- Covers the motor and electronics on the outside of a powered knee brace. 120 a year.
- Datum: knee axis, z outward, x toward the hip.
- Stands on a flat motor cover at z = 54 mm, 100 mm across, with four M3 threads below it on a 92 mm circle at 45°.
- Inside: a 114 mm housing up to z = 20; board and leads up to z = 68.
- Below it, the metal knee ring ends at z = 12 and must stay visible.
- The shank's shell turns round it at 62 mm radius, up to z = 32, but leaves the side toward the hip free. There the thigh's shell comes within 90 mm of the axis.
- A 22 mm brake paddle faces outward at 53.5 mm radius, 328° from x, z = 40. A finger must reach it; a chair's edge must not.
- A 4.5 mm lead with plugs already fitted enters from the hip's side at y = −8, z = 20, in a 7 mm split bush.
- Takes knocks only.

The cap carries no joint load, but it needs a blended nose, a funnel and inner bosses in one shell. At 120 a year that is sintered PA12, painted, with a 2.5 mm wall.

It starts at z = 12.3, just clear of the ring, and ends at 73. Four bosses reach down to the motor cover, so the screws press on solid columns and not on the skin. Their heads are sunk to z = 61. The bosses are what is left standing when the inside is cut out, so they end flush with the skin. Tapered tops of their own, up to z = 67.4, would stand about 0.7 mm out of it on the side away from the axis, as a rim that thins to 0.15 mm. That is too thin to sinter or to take a knock.

The nose reaches 81 mm toward the hip and holds the lead's bush in a seat that is 5 mm thick between the bush's rims. That hole is open downward, so the lead comes out with its plugs on when the cap is lifted. The seat is 14 mm across and runs back to x = 71, so that 2 mm of plastic closes the side of the 9.9 mm recess for the bush's inner rim. With a seat 10.5 mm across that ended at x = 75, the recess would break out through the side of the nose by about 1 mm, and the seat's outer side, 1.75 mm thick, would hang almost only from its top. The recess is only 2 mm long; behind it just the 7 mm hole and the slot go on to the seat's back. That leaves about 1.8 mm where the seat joins the side of the nose, and a recess cut right through would leave less than 0.5 mm.

Over the paddle I put a funnel, 17 mm wide inside and about 22 mm at the surface. A fingertip fits, and the paddle lies about 5 mm deep, out of reach of a flat edge.

CAD program (build123d, mm):

```python
"""Knee cap."""

import math
from functools import cache
from build123d import *

LEVER_ANGLE = 328
LEVER_FACE = 53.5
PADDLE_Z = 40
COVER_TOP = 54


def ring(diameter, count, start=0):
    """Points on a bolt circle."""
    return [(diameter / 2 * math.cos(a), diameter / 2 * math.sin(a)) for a in (math.radians(start + 360 * k / count) for k in range(count))]


def polar(radius, angle):
    return radius * math.cos(math.radians(angle)), radius * math.sin(math.radians(angle))


CAP_PCD = 92
CAP_BOLTS = ring(CAP_PCD, 4, 45)
DRUM_R = 61
BAR_T = 12
WALL = 2.5
CAP_TOP = 73
CAP_SCREW_SEAT = 61
CAP_SHOULDER = (58.3, 47, 27)  # radius and height where the shoulder starts, and its width
CAP_ROWS = [(0, 22.5, 15, 14), (15, 22, 15, 18), (30, 19.5, 15, 22), (45, 13.5, 16, 26), (60, 5.5, 17, 30), (73, 1.5, 18, 32), (86, 0.5, 18, 32)]
NOSE_FOOT = (20, 14, 5)
FINGER_HOLE = (17, 22, 5)  # over the brake's paddle: diameter inside and outside, and depth
LINK_LEAD_D = 4.5
LINK_LEAD, NOSE_X = (8, 20), 80  # the line on which the knee lead leaves the thigh shell and enters the cap
GROMMET_D, GROMMET_RIM, NOSE_WALL = 7, (9.5, 1.2), 5
NOSE_SEAT = (14, 9)  # of the lead's bush: diameter, and length, which takes in the recess for the inner rim
CLEAR = {2.5: 2.9, 3: 3.4, 4: 4.5, 5: 5.5}


def chamfered(profile):
    """(diameter, z) corners as (radius, z) points; a third number breaks that corner."""
    points = [Vector(c[0] / 2, c[1]) for c in profile]
    out = []
    for k, (corner, here) in enumerate(zip(profile, points)):
        near = (points[k - 1], points[(k + 1) % len(points)])
        out += [here + (other - here).normalized() * corner[2] for other in near] if len(corner) > 2 else [here]
    return [(p.X, p.Y) for p in out]


def turned(profile, mode=Mode.ADD):
    """Revolves (diameter, z) corners about Z."""
    with BuildSketch(Plane.XZ) as half:
        Polygon(*chamfered(profile), align=None)
    revolve(half.sketch, Axis.Z, mode=mode)


def slab(sketch, z0, z1, mode=Mode.ADD, plane=Plane.XY):
    """Extrudes a sketch between two heights above a plane."""
    extrude(plane.offset(z0) * sketch, z1 - z0, dir=plane.z_dir, mode=mode)


def panel(x, y, width, height, radius):
    with BuildSketch() as outline:
        with Locations((x, y)):
            RectangleRounded(width, height, radius)
    return outline.sketch


def down(points, z):
    """Places on a face that looks along +Z; `up` on one that looks along -Z."""
    return [Pos(x, y, z) for x, y in points]


def up(points, z):
    return [Pos(x, y, z) * Rot(180, 0, 0) for x, y in points]


def bores(places, steps, mode=Mode.SUBTRACT):
    """A round feature at each place, from (diameter, depth) corners."""
    with BuildPart() as tool:
        turned([(0, -steps[0][1]), *[(d, -depth) for d, depth in steps], *([(0, -steps[-1][1])] if steps[-1][0] else [])])
    with Locations(*places):
        add(tool.part, mode=mode)


def point(d):
    """Length of a 118 degree drill point."""
    return d / 2 / math.tan(math.radians(59))


def holes(places, d, depth, blind=False, lead=0):
    mouth = [(d + 2 * lead, 0), (d, lead)] if lead else [(d, 0)]
    bores(places, [*mouth, (d, depth), *([(0, depth + point(d))] if blind else [])])


def counterbored(places, size, head, depth, above=30):
    """Screw holes from the seat of the head, with room for it above."""
    bores(places, [(head, -above), (head, 0), (CLEAR[size], 0), (CLEAR[size], depth)])


def posts(places, d, height):
    bores(places, [(d, 0), (d, height)], Mode.ADD)


def cap_level(z, radius, reach, nose, blend):
    """The knee cap's outline at one height: a circle with a blended nose."""
    centre = Vector(radius + reach - nose, 0, z)
    x = ((radius + blend) ** 2 - (nose + blend) ** 2 + centre.X ** 2) / (2 * centre.X)
    hollow, axis = Vector(x, math.sqrt((radius + blend) ** 2 - x * x), z), Vector(0, 0, z)
    a, c = hollow + (axis - hollow).normalized() * blend, hollow + (centre - hollow).normalized() * blend
    b = hollow + ((a + c) / 2 - hollow).normalized() * blend
    other = lambda p: Vector(p.X, -p.Y, p.Z)
    return Wire([Edge.make_three_point_arc(a, (-radius, 0, z), other(a)), Edge.make_three_point_arc(other(a), other(b), other(c)),
                 Edge.make_three_point_arc(other(c), (radius + reach, 0, z), c), Edge.make_three_point_arc(c, b, a)])


def cap_body(wall=0):
    radius, start, width = CAP_SHOULDER
    foot, levels = BAR_T + 0.3 - bool(wall), []
    for t in (0, 0.25, 0.5, 0.75):
        reach, nose, blend = (a + (b - a) * t * t for a, b in zip(NOSE_FOOT, CAP_ROWS[0][1:]))
        levels.append(cap_level(foot + (start - foot) * t, DRUM_R + (radius - DRUM_R) * t - wall, reach, nose - wall, blend + wall))
    for angle, reach, nose, blend in CAP_ROWS:
        out, rise = polar(1, angle)
        levels.append(cap_level(start + (CAP_TOP - start - wall) * rise, radius - width + (width - wall) * out, reach, nose - wall, blend + wall))
    return Solid.make_loft(levels)


def keyhole(place, wall):
    """A grommet's hole, open downward so that the lead comes out with its plugs on"""
    holes([place * Pos(0, 0, 1)], GROMMET_D, wall + 2)
    slab(panel(5, 0, 10, LINK_LEAD_D + 0.5, 0.1), -wall - 1, 1, Mode.SUBTRACT, Plane(place))


NOSE_PLACE = Pos(NOSE_X, -LINK_LEAD[0], LINK_LEAD[1]) * Rot(0, 90, 0)
PADDLE_PLACE = Rot(0, 0, LEVER_ANGLE) * Pos(LEVER_FACE, 0, PADDLE_Z) * Rot(0, 90, 0)


@cache
def make_knee_cap():
    (narrow, wide, depth), mouth = FINGER_HOLE, PADDLE_PLACE * Pos(0, 0, 0.5) * Rot(180, 0, 0)
    funnel = lambda wall: [(narrow + 2 * wall, 0), (2 * wide - narrow + 2 * wall, 2 * depth)]
    with BuildPart() as room:
        add(cap_body(WALL))
        bores([mouth], funnel(1.8))
        holes(up(CAP_BOLTS, COVER_TOP), 9, CAP_TOP - COVER_TOP)  # leaves four bosses that stand on the motor cover and end flush with the skin
    with BuildPart() as cap:
        add(cap_body())
        add(room.part, mode=Mode.SUBTRACT)
        bores([mouth], funnel(0))  # the brake's paddle lies sunk in it, where a finger reaches and a chair's edge does not
        counterbored(down(CAP_BOLTS, CAP_SCREW_SEAT), 3, 6.2, CAP_SCREW_SEAT - COVER_TOP)  # the screws are sunk in the cap's shoulder
        posts([NOSE_PLACE], *NOSE_SEAT)
        keyhole(NOSE_PLACE, NOSE_SEAT[1])
        holes([NOSE_PLACE * Pos(0, 0, 2), NOSE_PLACE * Pos(0, 0, -NOSE_WALL)], GROMMET_RIM[0] + 0.4, 2)  # room for the bush's rims
    return cap.part


result = make_knee_cap()
```
